A rod rest stands on a 22 mm square steel post at the rear of a fishing barrow. This socket carries the post on the rear face of a 22 mm square cross member, and 8,000 are needed a year. The post's head is 388 mm above the cross member's top face; the post also has to slide down through the socket by 138 mm, and lift out for packing. An M8 hand screw with a welded nut clamps it from behind. Rods on one arm of the rest tip the post sideways with up to 20 N m on rough ground. Nothing may stand above the cross member's top.

The post must slide through, so the socket is a plain tube, open at both ends: S355, 25 x 25 x 1 mm, with 1 mm of total play round the post.

The screw takes up that play fore and aft, but not sideways. Length limits the lean: over 70 mm, 1 mm of play lets the head, 388 + 35 = 423 mm above the socket's middle, move 423 / 70 = 6 mm to either side. Half the length would nearly double that. The 20 N m becomes a pair of forces of about 290 N at the socket's ends.

Set flush with the top of the cross member, the tube reaches 48 mm below it. The 9 mm screw hole is 25 mm from the top, so the screw presses just below the welded joint. The tube is sawn, drilled, tumbled and welded on, then powder coated with the nut masked.

CAD program (FreeCAD, mm):

```python
"""Post socket, drawn lying along x: its top end is at x = 0, and the side with the screw hole (-z) faces the rear."""

import FreeCAD as App
import Part
from FreeCAD import Vector

LARGE = 25
WALL = 1
CORNER = 2
STUD_HOLE = 9
POST_SOCKET_LENGTH, POST_KNOB_DOWN = 70, 25

POST_SOCKET_HOLES = [(POST_KNOB_DOWN, STUD_HOLE)]

size = LARGE
length = POST_SOCKET_LENGTH
wall = WALL
under = POST_SOCKET_HOLES


def rounded_bar(side, radius):
    bar = Part.makeBox(length, side, side, Vector(0, -side / 2, -side / 2))
    long_edges = [e for e in bar.Edges if e.BoundBox.XLength > length / 2]
    return bar.makeFillet(radius, long_edges)


bore = rounded_bar(size - 2 * wall, CORNER - wall)
tube = rounded_bar(size, CORNER).cut(bore)
for x, d in under:
    tube = tube.cut(Part.makeCylinder(d / 2, size, Vector(x, 0, 0), Vector(0, 0, -1)))

result = tube
Part.show(result)
```
